The middle link of a wafer robot's arm holds a belt drive between two joints 203.2 mm apart. Datum: inner joint's axis, link's underside; x runs to the outer joint; mm.

- Inner joint, from below: a hub with a 30 spigot 2 high, four M3 threads on a 37 circle at 45°, a 3 dowel at x = 18.5. A fixed collar, 47 outside and 44 inside, rises 1 past the underside, and up to 1.5 more when the lower link's lid, which carries it, is lifted to open it. The lower link's fixed post comes up through the hub, with the inner pulley's neck, 19.8 across, round it.
- Outer joint, inside: a post with a 17 spigot 2 long, 34 flange, four M3 on a 27 circle at 45°, a slot 13.5 further out for a 3 dowel pressed into the link.
- Inside: 48-tooth pulleys, the inner one with flanges of 48.6, a 16 wide belt, two 22 idlers on studs with 6.5 pilots, 1.5 eccentric, and M4 threads; a hose and a cable into the post.
- Height 29.5 with a 3.5 lid, whose M2 screws enter from below, into bosses 4.5 across and 1.3 high. A 2 thick cable rim lies under the lid.
- Moment at the inner joint: 10 N m steady, 75 N m in an emergency stop.
- Cleanroom; 150 a year.

The link must be light, stiff and closed against dust, so it is a tub milled from solid 6061-T6 in two set-ups, black anodised. Tooling for a casting wouldn't pay at 150 a year.

Round ends of 28 mm radius and 3 mm walls leave a 50 mm hollow, 0.7 mm clear of the pulley flanges. The floor is 5 mm thick and the rim 26 mm high. Even as an open U, with its walls thinned by the cable rim's rebate, 75 N m gives only about 90 N/mm².

A groove 43 to 48 mm across and 2.6 mm deep takes the collar without touching it, as a labyrinth. Shallow spigot bores centre hub and post, and the dowels set their angle.

A 7 mm groove in the floor leads hose and cable under the belt. Six pillars along the walls take the lid's screws. The idlers stand one on each belt run, at x = 50 and 153. A 2.1 mm rebate at the inner end holds the cable rim.

The part in CadQuery (millimetres):

```python
"""Link 2."""

from math import cos, radians, sin, sqrt
import cadquery as cq


def polar(r, angle, centre=(0, 0)):
    return (centre[0] + r * cos(radians(angle)), centre[1] + r * sin(radians(angle)))


def circle_of(d, count, start=0, centre=(0, 0)):
    return [polar(d / 2, start + 360 * k / count, centre) for k in range(count)]


def grid(xs, ys):
    return [(x, y) for x in xs for y in ys]


CLEAR = {2: 2.4, 3: 3.4, 4: 4.5}
RECESS = {2: 4.2, 3: 6}
SUNK_HEAD = 2.24  # ISO 10642: head diameter over thread diameter
LEAD_IN = 0.4
PRESS = 0.02
B6803 = (17, 26, 5)
LINK_L = 203.2
LINK_R = 28
LINK_H = 29.5
LINK_FLOOR, LINK_WALL, LID_T = 5, 3, 3.5
LID_SCREWS = (grid((31, 95, 161), (24.4,)), grid((49, 116, 183), (-24.4,)))  # one row on each wall
LID_SCREW = (2, 20, 2.8)  # thread, length, and how far it goes in
LID_PILLAR_R = 3.4
LID_BOSS_D = 4.5
LID_BOSS_H = 1.3
LID_COLLAR, COLLAR_GAP = (47, 2.5), 0.5  # runs in a groove of the next link, as a labyrinth
CORNER_R = 3.5
IDLERS = [(153.2, -12.2), (50, 12.2)]  # one on each span
STUD_THROW = 1.5
STUD_PILOT = (6.5, 2)
HUB_D = 43
HUB_PILOT = (30, 2)
HUB_CIRCLE = 37
HUB_RECESS = 1.8
HUB_SCREWS, HUB_DOWEL = circle_of(HUB_CIRCLE, 4, 45), (HUB_CIRCLE / 2, 0)
POST_SPIGOT = 2
END = (LINK_L, 0)
POST_SCREWS, POST_DOWEL, HOSE_SLOT = circle_of(27, 4, 45, END), (LINK_L + 13.5, 0), 7
RIM_T = 2
RIM_WEB = 1.6
RIM_END = 20
RIM_PLAY = 0.2
DROP_X = 31
RIM_REBATE = RIM_T + 0.1
COLLAR_GROOVE = (HUB_D, LID_COLLAR[0] + 2 * COLLAR_GAP, LID_COLLAR[1] + 0.1)
HUB_OPENING = 24
LINK_RIM = LINK_H - LID_T
LID_SCREW_SEAT = LINK_RIM - LID_BOSS_H + LID_SCREW[2] - LID_SCREW[1]


def above(part, z, points=((0, 0),)):
    """Places on a level of the part, to drill down from."""
    return part.copyWorkplane(cq.Workplane("XY", origin=(0, 0, z))).pushPoints(list(points))


def below(part, points=((0, 0),)):
    """Places on the underside, to drill up from; its plane has y reversed."""
    underside = cq.Workplane(cq.Plane((0, 0, 0), (1, 0, 0), (0, 0, -1)))
    return part.copyWorkplane(underside).pushPoints([(x, -y) for x, y in points])


def seat(d, depth):
    """Cutter for a bore with a lead-in, down from z = 0."""
    r = d / 2
    return (
        cq.Workplane("XZ")
        .polyline([(0, 0), (r + LEAD_IN, 0), (r, -LEAD_IN), (r, -depth), (0, -depth)])
        .close()
        .revolve(360, (0, 0), (0, 1))
    )


def link_room():
    """The hollow, less the pillars for the lid's screws."""
    r = LINK_R - LINK_WALL
    reach = LID_PILLAR_R + CORNER_R
    share = LID_PILLAR_R / reach
    room = cq.Workplane("XY", origin=(0, 0, LINK_FLOOR)).moveTo(0, r)
    for side, screws, end_x in ((1, LID_SCREWS[0], LINK_L), (-1, LID_SCREWS[1][::-1], 0)):
        for x, y in screws:
            # from the pillar's centre to the centres of its corner fillets
            drop = abs(y) - (r - CORNER_R)
            run = side * sqrt(reach**2 - drop**2)
            touch_y = y - side * share * drop
            room = (
                room.lineTo(x - run, side * r)
                .tangentArcPoint((x - share * run, touch_y), relative=False)
                .tangentArcPoint((x + share * run, touch_y), relative=False)
                .tangentArcPoint((x + run, side * r), relative=False)
            )
        room = room.lineTo(end_x, side * r).threePointArc((end_x + side * r, 0), (end_x, -side * r))
    return room.close().extrude(LINK_RIM)


def hose_way():
    """A groove in the floor, under the belt and into the post; hose and cable are taped into it."""
    w, bend = HOSE_SLOT / 2, 7
    start_y = LINK_WALL - LINK_R + w + 0.2
    end_x = LINK_L - 3
    return (
        cq.Workplane("XY", origin=(0, 0, LINK_FLOOR))
        .moveTo(DROP_X - w, start_y)
        .lineTo(DROP_X - w, -bend)
        .tangentArcPoint((DROP_X + bend, w), relative=False)
        .lineTo(end_x, w)
        .threePointArc((end_x + w, 0), (end_x, -w))
        .lineTo(DROP_X + bend, -w)
        .tangentArcPoint((DROP_X + w, -bend), relative=False)
        .lineTo(DROP_X + w, start_y)
        .threePointArc((DROP_X, start_y - w), (DROP_X - w, start_y))
        .close()
        .extrude(-(POST_SPIGOT + 0.2))
    )


def rim_rebate():
    """The rebate that the coil rim lies in, with its play."""
    r = LINK_R - LINK_WALL + RIM_WEB + RIM_PLAY
    z = LINK_RIM - RIM_REBATE
    square_end = (
        cq.Workplane("XY", origin=(0, 0, z))
        .box(RIM_END + RIM_PLAY, 2 * r, RIM_REBATE, centered=(False, True, False))
        .edges("|Z and >X")
        .fillet(CORNER_R)
    )
    return cq.Workplane("XY", origin=(0, 0, z)).circle(r).extrude(RIM_REBATE).union(square_end)


def hub_holes(tub):
    """What takes the hub: pilot bore, opening for the post, dowel slot, screw holes and the labyrinth's groove."""
    tub = tub.cut(seat(HUB_PILOT[0], HUB_PILOT[1] + 0.3).rotate((0, 0, 0), (1, 0, 0), 180))
    tub = above(tub, LINK_FLOOR).hole(HUB_OPENING)
    # takes the free end of a dowel; it points at the pilot, so that it sets the angle alone
    tub = tub.cut(cq.Workplane("XY").center(*HUB_DOWEL).slot2D(3 + 1, 3).extrude(LINK_FLOOR))
    tub = above(tub, LINK_FLOOR, HUB_SCREWS).cboreHole(CLEAR[3], RECESS[3], HUB_RECESS)
    inside, outside, depth = COLLAR_GROOVE
    return tub.cut(cq.Workplane("XY").circle(outside / 2).circle(inside / 2).extrude(depth))


def make_link_2():
    """A tub that the lid closes; its inner joint on z."""
    tub = (
        cq.Workplane("XY")
        .center(LINK_L / 2, 0)
        .slot2D(LINK_L + 2 * LINK_R, 2 * LINK_R)
        .extrude(LINK_RIM)
    )
    # the inside
    tub = tub.cut(link_room())

    stud_holes = [(x - STUD_THROW, y) for x, y in IDLERS]
    for x, y in stud_holes:
        tub = tub.cut(seat(STUD_PILOT[0] + 0.05, STUD_PILOT[1] + 0.3).translate((x, y, LINK_FLOOR)))
    tub = below(tub, stud_holes).cskHole(CLEAR[4], SUNK_HEAD * 4, 90)

    lid_screws = LID_SCREWS[0] + LID_SCREWS[1]
    size = LID_SCREW[0]
    tub = below(tub, lid_screws).cboreHole(CLEAR[size], RECESS[size], LID_SCREW_SEAT)
    tub = above(tub, LINK_RIM, lid_screws).circle((LID_BOSS_D + 0.2) / 2).cutBlind(-(LID_BOSS_H + 0.3))

    tub = tub.cut(seat(B6803[0], POST_SPIGOT + 0.2).translate((LINK_L, 0, LINK_FLOOR)))
    tub = tub.cut(hose_way())
    tub = below(tub, POST_SCREWS).cskHole(CLEAR[3], SUNK_HEAD * 3, 90)
    tub = below(tub, [POST_DOWEL]).hole(3 - PRESS, LINK_FLOOR)

    tub = hub_holes(tub)
    return tub.cut(rim_rebate())


result = make_link_2()
```
